This housing links a welding robot's elbow to its forearm, and its weight loads the shoulder; 400 a year. From the elbow axis (y), with x to the wrist and z up, it takes a reducer at y = −125 (pilot 244, sixteen M12 on 270), whose input holds the shaft of a motor at y = 3 (pilot 114.3, four M12 on 200) within 0.02 mm; the forearm at x = 265, z = 230 (spigot 190, twelve M10 on 216); and three geared motors at x = 154 (pilot 110, four M8 on 145) at (y, z) = (125, 166), (83, 293) and (−42, 295). It also bears a socket cover at x = 250 (four M6 at ±94, ±62 about y = 44, z = 29), a lead box at y = −110 (two M6 at x = 212, z = 236 ± 43) and two 25 mm stop pads at y = −86 and radius 200 (two M8 each, at ±17 along the radius), their faces on the radii 77° and 1° above x, which take 46.5 kN.

Many faces at right angles and a gear room inside call for a casting, and the weight calls for aluminium: A356, sand-cast round three cores and hardened to T6.

The elbow reducer and its motor sit at the two ends of one barrel. Since the motor's shaft stands in the reducer's input, both pilots are finished to size in line, without the play the other pilots have.

Above the barrel a neck carries the gear case. Its two flanks are the seats of the stop pads, so the 46.5 kN goes straight into the neck and needs no brackets. The flanks run into the barrel with a radius of 12, and the neck sweeps up into the back of the gear case with 22, because these corners pass the joint's whole torque.

A core hollows the neck between its walls, and two pockets lighten the case between the motors. The cover closes a room of 172 × 116 mm for the sockets' leads.

CAD program (CadQuery, mm):

```python
"""Elbow housing."""

import math
import cadquery as cq

ELBOW_OFFSET = 230
J3_RANGE = (-80, 190)
STOCK = 3
DRAFT = 1.2
LEAD_IN = 1
PILOT_PLAY = 0.1  # a pilot bore that is milled round is this much over its size, or half as much for a motor
PITCH = {6: 1, 8: 1.25, 10: 1.5, 12: 1.75}
TAP_DRILL = {6: 5, 8: 6.8, 10: 8.5, 12: 10.2}

# Bolts are given by their pitch circle, count and thread
BIG_MOTOR_PILOT, BIG_MOTOR_BOLTS = 114.3, (200, 4, 12)
WRIST_MOTOR_PILOT, WRIST_MOTOR_BOLTS = 110, (145, 4, 8)
J3_REDUCER_SEAT, J3_REDUCER_FLANGE, J3_REDUCER_CASE = 244, (23, 50), (270, 16, 12)
DOWEL, SMALL_DOWEL = (12, 28), (6, 16)
STOP_LUG, STOP_HALF, STOP_RADIUS, STOP_Y, STOP_OVERRUN = 274, 6, 200, -86, 1
STOP_PAD = (60, 40, 25)
STOP_HOLES = [(-17, 0), (17, 0)]
ZERO_HOLE = (6, 8)  # a reamed pair lies across each joint; at zero the two pins of a gauge enter both
J3_ZERO = 150
J3_OUT = -175
J3_MOTOR_Y = 3
J3_FACE = J3_OUT + J3_REDUCER_FLANGE[1]
MOTOR_X, CASE_FRONT, FOREARM_X, CASE_SIDE = 154, 249, 265, -110
ELBOW_BARREL = [(0, J3_FACE - STOCK), (155, J3_FACE - STOCK, 4), (159, 0), (158, J3_MOTOR_Y + STOCK, 3), (0, J3_MOTOR_Y + STOCK)]
GEAR_CASE = [(CASE_SIDE - STOCK, -129, 85), (0, -132), (192, -128, 30), (192, 6, 30), (150, 128, 30), (0, 132), (CASE_SIDE - STOCK, 129, 30)]
NECK_TOP, NECK_FRONT, ELBOW_BOSS = 218, 236, (226, 40, 380)  # the boss on the gear case, by its x, width and top, takes a lifting eye
NECK_SADDLE = [(100, NECK_TOP, 10), (MOTOR_X - 6, 140, 22), (MOTOR_X - 6, ELBOW_OFFSET)]  # under the J6 motor the neck sweeps up into the gear case's back
NECK_BLEND = 12  # between the neck's flanks and the barrel
NECK_POCKET = [(40, 130), (120, 50), (146, 50), (146, 97), (212, 97, 8), (212, 123, 8), (146, 123), (146, 250), (40, 250)]  # between the neck's two walls
CASE_RELIEFS = [(128, 238, 100), (56, 140, 68)]  # y, z and diameter of the pockets between the motors
JUNCTION_X, JUNCTION_Y, JUNCTION_Z = 250, (-62, 150), (-46, 104)
JUNCTION_CENTRE = (JUNCTION_X, sum(JUNCTION_Y) / 2, sum(JUNCTION_Z) / 2)
JUNCTION_ROOM, JUNCTION_HOLES = (172, 116, 92), (94, 62)
WRIST_MODULE = 2
PAIRS = [(50, 90, -27), (47, 57, 37), (37, 41, 123)]  # pinion, wheel and angle of J4, J5 and J6
FOREARM_PILOT = 190
FOREARM_BOLTS = (216, 12, 10)
ELBOW_JUNCTION = (212, CASE_SIDE, 236)
ELBOW_HOLES = [(0, -43), (0, 43)]
BOX_GLAND = (212, 108, JUNCTION_Z[0])
ELBOW_NIPPLE, ELBOW_DRAIN, J3_NIPPLE = (212, CASE_SIDE, 318), (182, CASE_SIDE, 172), (-110, J3_MOTOR_Y, 0)


def polar(radius, angle):
    return radius * math.cos(math.radians(angle)), radius * math.sin(math.radians(angle))


def rectangle(u0, u1, v0, v1, radius=0):
    return [(u0, v0, radius), (u1, v0, radius), (u1, v1, radius), (u0, v1, radius)]


def centred(wide, long, radius=0):
    return rectangle(-wide / 2, wide / 2, -long / 2, long / 2, radius)


def outline(where, points):
    """Draws a closed outline of corners (u, v[, fillet])."""
    flat = [cq.Vector(p[0], p[1]) for p in points]
    for k, (p, here) in enumerate(zip(points, flat)):
        radius = p[2] if len(p) > 2 else 0
        back, on = (flat[k - 1] - here).normalized(), (flat[(k + 1) % len(flat)] - here).normalized()
        half = back.getAngle(on) / 2
        reach = radius / math.tan(half)
        start, end = here + back * reach, here + on * reach
        where = where.lineTo(start.x, start.y) if k else where.moveTo(start.x, start.y)
        if radius:
            middle = here + (back + on).normalized() * (radius / math.sin(half) - radius)
            where = where.threePointArc(middle.toTuple(), end.toTuple())
    return where.close()


def spin(where, profile):
    """Revolves (radius, height[, fillet]) about the workplane's y."""
    return outline(where, profile).revolve(360, (0, 0, 0), (0, 1, 0))


def drafted(points, up, down):
    """A prism that tapers both ways from the parting."""
    front = outline(cq.Workplane("XZ"), points).extrude(up, taper=DRAFT)
    rear = outline(cq.Workplane("XZ"), points).extrude(down, taper=DRAFT).mirror("XZ")
    return front.union(rear)


def holes(where, profile):
    """The same turned hole at each point of a workplane."""
    hole = spin(cq.Workplane("XZ"), profile).val()
    return where.eachpoint(lambda loc: hole.moved(loc), True)


def drill_point(d):
    return d / 2 / math.tan(math.radians(59))


def drilled(where, d, deep):
    return holes(where, [(0, 1), (d / 2, 1), (d / 2, -deep), (0, -deep - drill_point(d))])


def tapped(where, d, deep, pitch=None):
    core = d - pitch if pitch else TAP_DRILL[d]
    end = deep + 3 * (pitch or PITCH[d])
    return holes(where, [(0, 1), (d / 2, 1), (d / 2, -deep), (core / 2, -deep), (core / 2, -end), (0, -end - drill_point(core))])


def bolt_circle(where, bolts, deep):
    """Tapped holes on a bolt circle; they straddle the axes."""
    pcd, count, d = bolts
    return tapped(where.polarArray(pcd / 2, 180 / count, 360, count), d, deep)


def pilot(where, d, deep):
    """A pilot bore with its lead-in."""
    return holes(where, [(0, -deep), (d / 2, -deep), (d / 2, -LEAD_IN), (d / 2 + LEAD_IN, 0), (0, 0)])


def clocking(where, bolts, dowel, spare=2):
    """A reamed hole on a bolt circle, between two screws."""
    return drilled(where.pushPoints([(bolts[0] / 2, 0)]), dowel[0], dowel[1] / 2 + spare)


def grease_port(where, deep):
    return tapped(where, 10, 11, 1).union(drilled(where, 5, deep))


def behind(face, radius, back):
    """(x, z) so far behind a pad's face."""
    (u, v), (p, q) = polar(radius, face[0]), polar(back, face[0] - 90 * face[1])
    return u + p, v + q


# The radius on which each pad's face lies, by its angle, and the way round that it looks
STOP_FACES = [
    (STOP_LUG - STOP_HALF - J3_RANGE[1] - STOP_OVERRUN, 1),
    (STOP_LUG + STOP_HALF - J3_RANGE[0] + STOP_OVERRUN, -1),
]
# How far a pad's cast seat lies behind its face at the parting
SEAT_BACK = STOP_PAD[2] + STOP_Y * math.tan(math.radians(DRAFT))

WRIST_MOTORS = []
for pinion, wheel, angle in PAIRS:
    y, z = polar(WRIST_MODULE * (pinion + wheel) / 2, angle)
    WRIST_MOTORS.append((MOTOR_X, y, ELBOW_OFFSET + z))


def elbow_body():
    (upper, lower), (x, wide, top) = STOP_FACES, ELBOW_BOSS
    body = (
        outline(cq.Workplane("YZ", origin=(MOTOR_X - 10, 0, ELBOW_OFFSET)), GEAR_CASE)
        .extrude(CASE_FRONT + 30 - MOTOR_X)
        .intersect(drafted(rectangle(MOTOR_X - 6, CASE_FRONT + 12, 60, 380), 200, 200))
    )
    body = body.union(spin(cq.Workplane("XY"), ELBOW_BARREL))
    neck = [
        behind(lower, 120, SEAT_BACK),
        behind(lower, NECK_FRONT, SEAT_BACK),
        (NECK_FRONT, NECK_TOP),
        *NECK_SADDLE[::-1],
        behind(upper, NECK_FRONT - 4, SEAT_BACK),
        behind(upper, 120, SEAT_BACK),
    ]
    body = body.union(outline(cq.Workplane("XZ"), neck).extrude(-CASE_SIDE - 4, taper=DRAFT))  # its two flanks are the seats of the stop pads
    first, second = [
        cq.selectors.NearestToPointSelector((u, CASE_SIDE / 2, v))
        for u, v in (behind(face, ELBOW_BARREL[1][0], SEAT_BACK) for face in STOP_FACES)
    ]
    body = body.edges(first + second).fillet(NECK_BLEND)
    body = body.union(drafted(rectangle(x - wide / 2, x + wide / 2, top - 30, top, 6), wide / 2, wide / 2))
    body = body.union(
        cq.Workplane("YZ", origin=(CASE_FRONT - 9, 0, ELBOW_OFFSET)).circle(120).extrude(FOREARM_X + STOCK - CASE_FRONT + 9)
    )
    box = rectangle(MOTOR_X - 6, JUNCTION_X + 5, JUNCTION_Z[0] - 3, JUNCTION_Z[1] + 12, 5)
    body = body.union(drafted(box, -JUNCTION_Y[0], JUNCTION_Y[1]))
    web = rectangle(100, MOTOR_X + 10, JUNCTION_Z[0] - 3, 60)
    return body.union(outline(cq.Workplane("XZ"), web).extrude(-JUNCTION_Y[0], taper=DRAFT))


def elbow_cores():
    wide, tall, deep = JUNCTION_ROOM
    r = J3_REDUCER_SEAT / 2 - STOCK
    reducer = spin(cq.Workplane("XY"), [(0, -170), (r, -170), (r, -22, 14), (54, -22), (54, 45), (0, 45)])
    gears = spin(
        cq.Workplane("YX", origin=(0, 0, ELBOW_OFFSET)),
        [(0, MOTOR_X + 8), (10, MOTOR_X + 8), (16, MOTOR_X + 14), (97, MOTOR_X + 14, 5), (97, CASE_FRONT), (92, CASE_FRONT),
         (92, FOREARM_X + STOCK), (130, FOREARM_X + STOCK), (130, FOREARM_X + 40), (0, FOREARM_X + 40)],
    )
    for _, y, z in WRIST_MOTORS:
        gears = gears.union(spin(
            cq.Workplane("YX", origin=(0, y, z)),
            [(0, MOTOR_X - 45), (52, MOTOR_X - 45), (52, MOTOR_X + 14), (56, MOTOR_X + 14), (56, CASE_FRONT, 2), (0, CASE_FRONT)],
        ))
    for y, z, d in CASE_RELIEFS:
        gears = gears.union(spin(
            cq.Workplane("YX", origin=(0, y, z)),
            [(0, MOTOR_X + 26), (d / 2, MOTOR_X + 26, 5), (d / 2, CASE_FRONT - 15, 5), (0, CASE_FRONT - 15)],
        ))
    junction = outline(
        cq.Workplane("YZ", origin=(JUNCTION_X - deep, *JUNCTION_CENTRE[1:])), centred(wide, tall, 16)
    ).extrude(deep + 45)
    neck = (
        outline(cq.Workplane("XZ", origin=(0, -18, 0)), NECK_POCKET)
        .extrude(-STOP_Y - STOP_PAD[1] / 2 - 18)
        .cut(cq.Workplane("XZ").circle(ELBOW_BARREL[2][0] + 1).extrude(100))
    )
    return [reducer, gears.union(neck), junction]


body = elbow_body()
for core in elbow_cores():
    body = body.cut(core)

# J3 reducer's seat
face = cq.Workplane("XZ", origin=(0, J3_FACE, 0))
body = (
    body.cut(face.circle(322 / 2).extrude(STOCK))
    .cut(pilot(face, J3_REDUCER_SEAT, 78))
    .cut(bolt_circle(face, J3_REDUCER_CASE, 26))
    .cut(clocking(face, J3_REDUCER_CASE, DOWEL))
)

# J3 motor's seat
face = cq.Workplane("ZX", origin=(0, J3_MOTOR_Y, 0))
body = (
    body.cut(face.circle(252 / 2).extrude(STOCK))
    .cut(pilot(face, BIG_MOTOR_PILOT, 26))
    .cut(bolt_circle(face, BIG_MOTOR_BOLTS, 30))
    .cut(grease_port(cq.Workplane("ZX", origin=J3_NIPPLE), 30))
)

# Side of the gear case
body = (
    body.cut(outline(cq.Workplane("XZ", origin=(194, CASE_SIDE, 256)), centred(104, 202, 10)).extrude(14))
    .cut(tapped(cq.Workplane("XZ", origin=ELBOW_JUNCTION).pushPoints(ELBOW_HOLES), 6, 12))
    .cut(grease_port(cq.Workplane("XZ", origin=ELBOW_NIPPLE), 26))
    .cut(grease_port(cq.Workplane("XZ", origin=ELBOW_DRAIN), 38))
)

# Forearm's seat
face = cq.Workplane("YZ", origin=(FOREARM_X, 0, ELBOW_OFFSET))
body = (
    body.cut(face.circle(250 / 2).extrude(7))
    .cut(pilot(face, FOREARM_PILOT + PILOT_PLAY, FOREARM_X - CASE_FRONT + 1))
    .cut(bolt_circle(face, FOREARM_BOLTS, 20))
    .cut(clocking(face, FOREARM_BOLTS, SMALL_DOWEL, 0))
)

# Junction box
u, v = JUNCTION_HOLES
body = (
    body.cut(outline(cq.Workplane("YZ", origin=(JUNCTION_X, 66, JUNCTION_CENTRE[2] - 7)), centred(290, 168, 10)).extrude(12))
    .cut(tapped(cq.Workplane("YZ", origin=JUNCTION_CENTRE).rarray(2 * u, 2 * v, 2, 2), 6, 14))
    .cut(cq.Workplane("YX", origin=BOX_GLAND).circle(26 / 2).extrude(4))
    .cut(tapped(cq.Workplane("YX", origin=BOX_GLAND), 16, 25, 1.5))
)

# Wrist motors' seats
for at in WRIST_MOTORS:
    body = body.cut(outline(cq.Workplane("ZY", origin=at), centred(142, 142, 10)).extrude(7))
for at in WRIST_MOTORS:
    face = cq.Workplane("ZY", origin=at)
    body = body.cut(pilot(face, WRIST_MOTOR_PILOT + PILOT_PLAY / 2, 15)).cut(bolt_circle(face, WRIST_MOTOR_BOLTS, 18))

# Lifting eye
body = body.cut(tapped(cq.Workplane("XY", origin=(ELBOW_BOSS[0], 0, ELBOW_BOSS[2])), 12, 22))

# The stop pads' seats; they lean by their draft
for angle, way in STOP_FACES:
    (x, z), (p, q), (u, v) = behind((angle, way), STOP_RADIUS, STOP_PAD[2]), polar(1, angle), polar(1, angle + 90 * way)
    seat = cq.Plane((x, STOP_Y, z), (p, 0, q), (u, -math.tan(math.radians(DRAFT)), v))
    body = body.cut(tapped(cq.Workplane(seat).pushPoints(STOP_HOLES), 8, 14))

# Zero hole, square to the barrel's slope
(r0, y0), (r1, y1) = ELBOW_BARREL[1][:2], ELBOW_BARREL[2][:2]
u, v = polar(1, J3_ZERO)
r, y = r0 + 0.15 * (r1 - r0), y0 + 0.15 * (y1 - y0)
slope = cq.Plane((r * u, y, r * v), (-v, 0, u), (u * (y1 - y0), r0 - r1, v * (y1 - y0)))
body = body.cut(drilled(cq.Workplane(slope), *ZERO_HOLE))

result = body
```
